In a gear shaper, a servo turns a ball screw through a worm drive to shift the cutter's stroke. The drive must hold its position with the servo off. We need the wheel on the ball screw. Heights are from the worm's axis.

- Worm: nitrided and polished steel, one right-hand thread, module 3, pitch diameter 36 mm, pressure angle 20 degrees. It crosses the screw at 90 degrees, 84 mm away.
- Ratio: 44 to 1.
- Screw: a 47.97 mm journal with a key 14 wide. It starts at a shoulder 26 mm below and ends 20 mm above, where an M45 lock nut follows.
- Housing: a round room of 150 mm, entered from above.
- Load: 20 kN on a screw of 10 mm lead. The servo gives 6 N m, and the worm's efficiency is about 45%.
- Lubrication: ISO VG 68 oil bath.
- Yearly need: 20.

The worm's thread slides along the wheel's teeth all the time it turns, so the wheel is tin bronze against the hard, polished steel. The blank is turned from spun-cast CuSn12 tube, and the teeth are milled on five axes.

With 44 teeth of module 3 the pitch diameter is 132 mm, which fits the 84 mm centres: (132 + 36)/2. The rim is 26 mm wide and throated to follow the worm, so the teeth bear along a line. Straight teeth would touch at a point. Backlash is 0.2 mm.

The screw's 20 kN needs 20,000 x 0.010/2π = 32 N m, or 480 N at the teeth. The servo's full torque gives 6 x 44 x 0.45 = 119 N m, or 1.8 kN.

The worm and wheel alone don't surely hold with the servo off. The worm's lead angle is arctan(3/36) = 4.8 degrees, and 45% efficiency means a friction angle of 5.7 degrees. So it holds at rest, but the shaper's shaking can make it creep. The servo's designer is therefore asked for a spring-applied holding brake of 2 N m, which closes when the servo is off. Without any friction the load would turn the worm with 32/44 = 0.7 N m, so the brake holds it more than twice over. It acts through the worm, and the wheel needs nothing more for it.

The hub is 84 mm across and 48 long. It rests on the shoulder and stands 2 mm past the journal's end, so the nut clamps the hub. At 140 mm the rim passes down the housing with 5 mm all round.

The part in build123d (millimetres):

```python
"""Worm wheel. Its throated teeth wrap the worm, and bear on it along a line."""

import math
from build123d import *

WHEEL_BORE = 48
WORM_X = 84
WORM_Z = 158
MODULE = 3
WHEEL_TEETH = 44
WORM_D = 36
BACKLASH = 0.2
WHEEL_D, WHEEL_FACE, WHEEL_HUB = 140, 26, (84, 132, 180)
PRESSURE_ANGLE = 20
KEY = {24: (8, 7, 4, 3.3), 48: (14, 9, 5.5, 3.8), 55: (16, 10, 6, 4.3), 70: (20, 12, 7.5, 4.9)}  # DIN 6885
CUT = Mode.SUBTRACT


def polar(radius, angle):
    return radius * math.cos(math.radians(angle)), radius * math.sin(math.radians(angle))


def about(middle, width):
    return middle - width / 2, middle + width / 2


def size(span):
    return abs(span[1] - span[0])


WORM_ROOT = WORM_D / 2 - 1.25 * MODULE


def across(axis, span):
    """The sketch plane of a feature that runs along the axis over the span."""
    low, high = sorted(span)
    return {"x": Plane.YZ.offset(low), "y": Plane.XZ.offset(-high), "z": Plane.XY.offset(low)}[axis]


def prism(axis, span, points, radius=0, mode=Mode.ADD):
    plane = across(axis, span)
    with BuildSketch(plane) as outline:
        Polygon(*points, align=None)
        if radius:
            fillet(outline.vertices(), radius)
    extrude(outline.sketch, amount=size(span), dir=plane.z_dir, mode=mode)


def block(x, y, z, radius=0, axis="z", mode=Mode.ADD):
    """A box; its edges along the axis are rounded."""
    span, (a0, a1), (b0, b1) = {"x": (x, y, z), "y": (y, x, z), "z": (z, x, y)}[axis]
    prism(axis, span, [(a0, b0), (a1, b0), (a1, b1), (a0, b1)], radius, mode)


def barrel(axis, span, diameter, centre=(0, 0), mode=Mode.ADD):
    with BuildSketch(across(axis, span)) as outline:
        with Locations(centre):
            Circle(diameter / 2)
    extrude(outline.sketch, amount=size(span), mode=mode)


def turned(points, mode=Mode.ADD, rounded=(), radius=0):
    """A profile of (radius, z), revolved about z; some of its corners may be rounded."""
    with BuildSketch(Plane.XZ) as section:
        Polygon(*points, align=None)
        if rounded:
            fillet([section.vertices().sort_by_distance(corner)[0] for corner in rounded], radius)
    revolve(section.sketch, Axis.Z, mode=mode)


def stepped(steps, edge=0, mode=Mode.ADD):
    """A stepped shaft or bore along z, both ends chamfered by edge."""
    rim = [(d / 2, z) for d, *span in steps for z in span]
    (r0, z0), (r1, z1) = rim[0], rim[-1]
    if edge:
        rim = [(r0 - edge, z0), (r0, z0 + edge), *rim[1:-1], (r1, z1 - edge), (r1 - edge, z1)]
    turned([(0, z0), *rim, (0, z1)], mode)


def chamfered_bore(diameter, span, edge=0.5):
    r, (low, high) = diameter / 2, span
    turned([(0, low), (r + edge, low), (r, low + edge), (r, high - edge), (r + edge, high), (0, high)], CUT)


def keyway(shaft, span, radius=0):
    width, _, _, depth = KEY[shaft]
    block((0, shaft / 2 + depth), about(0, width), span, radius, mode=CUT)


def keyed_bore(shaft, span, radius=0):
    chamfered_bore(shaft, span)
    keyway(shaft, span, radius)


def worm_gap(radius):
    """Width of the gap between the worm's flanks."""
    return math.pi * MODULE / 2 + (2 * radius - WORM_D) * math.tan(math.radians(PRESSURE_ANGLE))


def wheel_gap(z, steps=5):
    """The gap that the worm's thread rolls out in the wheel, at that height over its middle."""
    pitch, rise, slope = MODULE * WHEEL_TEETH / 2, MODULE / 2, math.tan(math.radians(PRESSURE_ANGLE))
    root = WORM_X - math.sqrt((WORM_D - WORM_ROOT) ** 2 - z ** 2)
    depths = [root + (WHEEL_D / 2 - root) * k / steps for k in range(steps + 1)]

    def rolled(x, side):
        radius = math.hypot(WORM_X - x, z)
        along = side * (math.pi * MODULE - worm_gap(radius) + BACKLASH) / 2 + rise * math.atan2(z, WORM_X - x)
        touch = (pitch - x) / (side * slope * (WORM_X - x) / radius + rise * z / radius ** 2) if side else 0
        return polar(math.hypot(x, touch), math.degrees(math.atan2(touch, x) - (touch - along) / pitch))

    with BuildSketch(Plane.XY.offset(z)) as gap:
        with BuildLine():
            left = Spline(*[rolled(x, -1) for x in depths])
            right = Spline(*[rolled(x, 1) for x in depths])
            Spline(left @ 0, rolled(root, 0), right @ 0)
            Line(left @ 1, right @ 1)
        make_face()
    return gap.sketch


def worm_wheel_blank():
    hub = (WHEEL_HUB[1] - WORM_Z, WHEEL_HUB[2] - WORM_Z)
    with BuildPart() as blank:
        barrel("z", about(0, WHEEL_FACE), WHEEL_D)
        Torus(WORM_X, WORM_D / 2 - MODULE, mode=CUT)
        stepped([(WHEEL_HUB[0], *hub)], 1)
        keyed_bore(WHEEL_BORE, hub)
    return blank.part


sections = [wheel_gap((WHEEL_FACE + 1) * k / 8) for k in range(-4, 5)]
with BuildPart() as gap:
    loft(sections)
with BuildPart() as wheel:
    add(worm_wheel_blank())
    with PolarLocations(0, WHEEL_TEETH, 180 / WHEEL_TEETH):
        add(gap.part, mode=CUT)

result = wheel.part
```
